A 2.6 kg drive unit with a flat plate has to sit firmly on the small of a wearer's back, and this piece fills the wedge between them. The plate is 164 mm wide; from the middle of its lower edge it has M4 threads at ±37, 14 and 88 up, that edge lies 140 mm behind the body's axis and 934 mm above the floor, and the plate leans 7° toward the wearer. The hips are a cone, 136 mm half deep and 166 half wide at 900 mm, where its middle lies 4 mm behind that axis, 101 and 138 at 1,030, where it lies on it, under a 3 mm belt that is held by four M4 screws where it faces 17° to either side of straight back, at 957 and 1,002 mm: some 55 mm from the middle. Two 4 × 60 mm pins, parallel to the plate but leaning 11° toward the middle at the top, as the belt slopes, each anchor, 73 mm to either side, 51 up and 6 in front of the plate, the middle of a 38 mm strap that runs forward round the hip, and a 50 mm waist strap passes just above. Twenty a year; it is worn for an hour at a time.

One face is flat, the other follows a body, and the next wearer's body differs. Powder printing in PA12 makes that at no extra cost per shape, and nylon is light and tough enough for 26 N of weight and the jolts of walking.

The block is 98 mm high and as wide as the plate. Its front is cut to the hip's cone plus the belt's 3 mm, so the load spreads over what the windows leave of that face, and the top is relieved for the waist strap. A middle window of 60 × 88 mm and six smaller ones take out material between the screws.

The plate's screws sit in 9.6 mm wells on 3 mm floors, which keeps them short and away from the back. Four 5 mm holes, square to the belt, take melted-in M4 inserts. Each pin crosses a 42 mm high gap, 4 mm more than its strap, and is held in the nylon above and below, so the strap pulls on it from both ends. A shallow groove runs down each side.

The model, in CadQuery:

```python
"""Saddle. Fills the wedge between the flat base plate and the small of the back.

The origin is the middle of the lower edge of the plate's far face, PLATE_T behind the saddle's flat face; x runs toward the wearer, z up along the plate.
"""

import math
import cadquery as cq

WAIST = (104, 139)  # half depth and half width
WAIST_AT = cq.Location((-3, 0, 1050), (0, 1, 0), -4)
HIPS = ((900, -4, 0, 136, 166), (1030, 0, 0, 101, 138))
WEBBING = 1.5
BELT_T = 3  # sailcloth between two layers of weave
WIDE = 50
TAB_W = 38
UNIT_AT = cq.Location((-145, 0, 935), (0, 1, 0), 7)
UNIT_W = 164
PLATE_T = 4.76
SADDLE_Z, SADDLE_GROOVE = (2, 100), (17, 3)
SADDLE_FLOOR, SADDLE_SCREWS = 3, [(y, z) for y in (-37, 37) for z in (14, 88)]
BELT_SCREWS = [(angle, z) for angle in (163, 197) for z in (957, 1002)]
TAB_POST = (11, 73, 51)
POST_D = 4
POST_L = 60
CLEAR = {2: 2.4, 3: 3.4, 4: 4.5}


def polar(angle, radius=1.0):
    return cq.Vector(math.cos(math.radians(angle)), math.sin(math.radians(angle)), 0) * radius


def on(form, angle, z, lift=0.0):
    """The plane that touches a form where it faces that way: x runs round the body, z points out."""
    way = polar(angle)
    low, high = (
        cq.Vector(x, y, h) + cq.Vector(a * a * way.x, b * b * way.y, 0) * (1 / math.hypot(a * way.x, b * way.y))
        for h, x, y, a, b in form
    )
    rise, along = (high - low) * (1 / (high.z - low.z)), polar(angle + 90)
    out = along.cross(rise).normalized()
    return cq.Plane(low + rise * (z - low.z) + out * lift, along, out)


def hoop(points):
    edge = cq.Edge.makeSpline(points, periodic=True, parameters=list(range(len(points) + 1)))
    return cq.Wire.assembleEdges([edge])


def ring(z, x, y, a, b):
    return hoop([on(((z, x, y, a, b), (z + 1, x, y, a, b)), angle, z).origin for angle in range(90, 450, 15)])


SIDES = (-1, 1)
HALF_W = UNIT_W / 2


def tab_plane(side):
    """The plane of a side tab: through its post, square to the belt's slope."""
    post = (UNIT_AT * cq.Location((TAB_POST[0], side * TAB_POST[1], TAB_POST[2]))).toTuple()[0]
    slope = on(HIPS, side * 110, 1000).origin - on(HIPS, side * 110, 900).origin
    return cq.Plane(post, cq.Vector(0, 1, 0).cross(slope), slope)


into_unit = UNIT_AT.inverse
mid_z = sum(SADDLE_Z) / 2

saddle = (
    cq.Workplane("XZ")
    .polyline([(PLATE_T, SADDLE_Z[0]), (30, SADDLE_Z[0]), (48, 20), (48, 72), (28, SADDLE_Z[1]), (PLATE_T, SADDLE_Z[1])])
    .close()
    .extrude(HALF_W, both=True)
)

# windows
saddle = saddle.cut(cq.Workplane("YZ").center(0, mid_z).rect(60, 88).extrude(60).edges("|X").fillet(5))
for y, z, width, height in ((48, 44, 28, 24), (61, 89, 32, 14), (72, 15, 13, 18)):
    for side in SIDES:
        saddle = saddle.cut(
            cq.Workplane("YZ").center(side * y, z).rect(width, height).extrude(60).edges("|X").fillet(4)
        )

hips = cq.Solid.makeLoft([hoop([on(HIPS, a, z, BELT_T).origin for a in range(0, 360, 10)]) for z in (910, 1060)], True)
waist = cq.Solid.makeLoft([ring(z, 0, 0, *(half + WEBBING + 2.5 for half in WAIST)) for z in (-WIDE / 2 - 2, WIDE)])
saddle = saddle.cut(cq.Workplane(obj=hips.moved(into_unit)))
saddle = saddle.cut(cq.Workplane(obj=waist.moved(into_unit * WAIST_AT)))

saddle = saddle.cut(cq.Workplane("YZ").pushPoints(SADDLE_SCREWS).circle(CLEAR[4] / 2).extrude(20))
saddle = saddle.cut(
    cq.Workplane("YZ").workplane(offset=PLATE_T + SADDLE_FLOOR).pushPoints(SADDLE_SCREWS).circle(9.6 / 2).extrude(50)
)
for angle, z in BELT_SCREWS:
    seat = cq.Plane(into_unit * cq.Location(on(HIPS, angle, z, BELT_T)))
    saddle = saddle.cut(cq.Workplane(seat).workplane(offset=-1).circle(5 / 2).extrude(8.5))

for side in SIDES:
    post = cq.Plane(into_unit * cq.Location(tab_plane(side)))
    saddle = saddle.cut(cq.Workplane(post).center(24, side * 17).box(72, 46, TAB_W + 4))
    saddle = saddle.cut(cq.Workplane(post).workplane(offset=-POST_L / 2 + 3).circle(POST_D / 2).extrude(90))
    saddle = saddle.cut(
        cq.Workplane("XY", origin=(SADDLE_GROOVE[0] + SADDLE_GROOVE[1] / 2, side * (HALF_W - 0.75), mid_z))
        .box(SADDLE_GROOVE[1], 1.5, SADDLE_Z[1] - SADDLE_Z[0])
    )

result = saddle
```
